In an absolute encoder, one part closes the back of the frame, holds the resolver's stator and carries three counting wheels. The datum is the frame's rear face and the axis.

- Frame: 84 mm outside, 52.02 mm bore, three M3 threads at 36 mm radius, at 0°, 120° and 240°.
- Resolver stator: rear face 7 mm inside the frame. It must be clamped on its rim; its coils, up to 44 mm across, stand 3.5 mm out.
- A 17 mm sleeve turns through the middle. Behind the plate it carries a pinion of 31 teeth, module 0.6, which drives the wheels of 31, 45 and 46 teeth.
- Wheel axes: 18.6 mm at 90°, 22.8 mm at 210° and 23.1 mm at 330°, within 0.04 mm.
- Each wheel runs in one 5 × 13 × 4 mm bearing, flush with the rear, and its spindle is 4.5 mm long.
- Circuit board on three M3 standoffs at 36 mm radius, at 30°, 150° and 270°.
- 1,500 a year.

The stator has to be clamped, so the plate must not bottom on the frame first. A ring 7.2 mm high reaches into the 7 mm depth and leaves the plate 0.2 mm clear. The ring is 51.98 mm outside, which centres the plate in the frame's bore, and 46 mm inside, which clears the coils by 1 mm all round.

The plate is turned from 6061 bar. The three wheel seats and all screw holes are then cut in one set-up, with the plate located on its ring, because the gear mesh depends on each seat's distance from the pinion's axis. Each seat is 13.03 mm across and 4 mm deep, with room for the bonding compound. A 10 mm pocket behind it gives the spindle 1 mm of end room.

The plate is 6 mm thick, and 8 mm inside the ring. Where a spindle pocket reaches beyond the ring only 0.5 mm of floor remains. It carries no load, but the cutter's depth must be held.

The 19 mm middle bore clears the sleeve.

The part in FreeCAD (millimetres):

```python
"""Gear plate. Its pilot is a ring that clamps the resolver's stator on the frame's shoulder; the plate itself stands just clear of the frame.

z = 0 is the plate's front face, 0.2 behind the frame's rear face, and Z points into the frame. Angles run anticlockwise seen from the ring's side.
"""

import math
import FreeCAD as App
import Part
from FreeCAD import Vector

CLEAR = {3: 3.4, 4: 4.5, 5: 5.5, 8: 9}
ENCODER_D = 84
ENCODER_L = 42
RESOLVER_D = 52
RESOLVER_Z = -27
RESOLVER_W = 8
COIL_ROOM_D = 47
CLAMP_GAP = 0.2
GEAR_PLATE_T, GEAR_PLATE_PILOT, GEAR_PLATE_BORE = 6, 2, 19
CLAMP_RING_H = RESOLVER_Z - RESOLVER_W + ENCODER_L + CLAMP_GAP
SCREW_R = 36
SCREW_ANGLES = (0, 120, 240)
STANDOFF_ANGLES = (30, 150, 270)
MODULE = 0.6
PINION_TEETH = 31
WHEELS = {31: 90, 45: 210, 46: 330}  # teeth and direction; the three angles repeat after 45 x 46 = 2070 turns
WHEEL_BEARING = (5, 13, 4)  # 695
BOND_PLAY = 0.03


def polar(radius, angle):
    return radius * math.cos(math.radians(angle)), radius * math.sin(math.radians(angle))


def C(size):
    return "chamfer", size


def R(size):
    return "radius", size


def outline(points):
    """A closed face on XZ through square corners (u, v), or (u, v, C(...) or R(...)); it is a half section to revolve."""
    corners = [Vector(point[0], 0, point[1]) for point in points]
    ends, bends = [], []
    for i, point in enumerate(points):
        corner = corners[i]
        if len(point) == 2:
            ends.append((corner, corner))
            bends.append([])
            continue
        kind, size = point[2]
        back = (corners[i - 1] - corner).normalize()
        ahead = (corners[(i + 1) % len(corners)] - corner).normalize()
        start, end = corner + back * size, corner + ahead * size
        if kind == "chamfer":
            bend = Part.LineSegment(start, end)
        else:
            bend = Part.Arc(start, corner + (back + ahead) * (size * (1 - math.sqrt(0.5))), end)
        ends.append((start, end))
        bends.append([bend.toShape()])
    edges = []
    for i, bend in enumerate(bends):
        edges += [Part.LineSegment(ends[i - 1][1], ends[i][0]).toShape(), *bend]
    return Part.Face(Part.Wire(edges))


FRAME_HOLES = [polar(SCREW_R, a) for a in SCREW_ANGLES]
STANDOFF_HOLES = [polar(SCREW_R, a) for a in STANDOFF_ANGLES]
WHEEL_AT = {teeth: polar(MODULE * (PINION_TEETH + teeth) / 2, angle) for teeth, angle in WHEELS.items()}
CLAMP_RING = [(GEAR_PLATE_BORE / 2, GEAR_PLATE_PILOT), (COIL_ROOM_D / 2 - 0.5, GEAR_PLATE_PILOT, R(0.4)), (COIL_ROOM_D / 2 - 0.5, CLAMP_RING_H, C(0.3))]
GEAR_PLATE_OUTSIDE = [(RESOLVER_D / 2 - 0.01, CLAMP_RING_H, C(0.4)), (RESOLVER_D / 2 - 0.01, 0, R(0.4)), (ENCODER_D / 2, 0, C(0.5)), (ENCODER_D / 2, -GEAR_PLATE_T, C(0.5))]
WHEEL_SEAT_D, SPINDLE_ROOM_D, SPINDLE_ROOM_DEPTH = WHEEL_BEARING[1] + BOND_PLAY, 10, 5.5

section = outline([*CLAMP_RING, *GEAR_PLATE_OUTSIDE, (GEAR_PLATE_BORE / 2, -GEAR_PLATE_T)])
plate = section.revolve(Vector(0, 0, 0), Vector(0, 0, 1), 360)
for x, y in WHEEL_AT.values():
    base = Vector(x, y, -GEAR_PLATE_T)
    plate = plate.cut(Part.makeCylinder(WHEEL_SEAT_D / 2, WHEEL_BEARING[2], base))
    plate = plate.cut(Part.makeCylinder(SPINDLE_ROOM_D / 2, SPINDLE_ROOM_DEPTH, base))
    plate = plate.cut(Part.makeCone(WHEEL_SEAT_D / 2 + 0.3, WHEEL_SEAT_D / 2, 0.3, base))
for d, holes in ((CLEAR[3], FRAME_HOLES), (3, STANDOFF_HOLES)):
    for x, y in holes:
        plate = plate.cut(Part.makeCylinder(d / 2, GEAR_PLATE_T + 2, Vector(x, y, -GEAR_PLATE_T - 1)))

result = plate.removeSplitter()
Part.show(result)
```
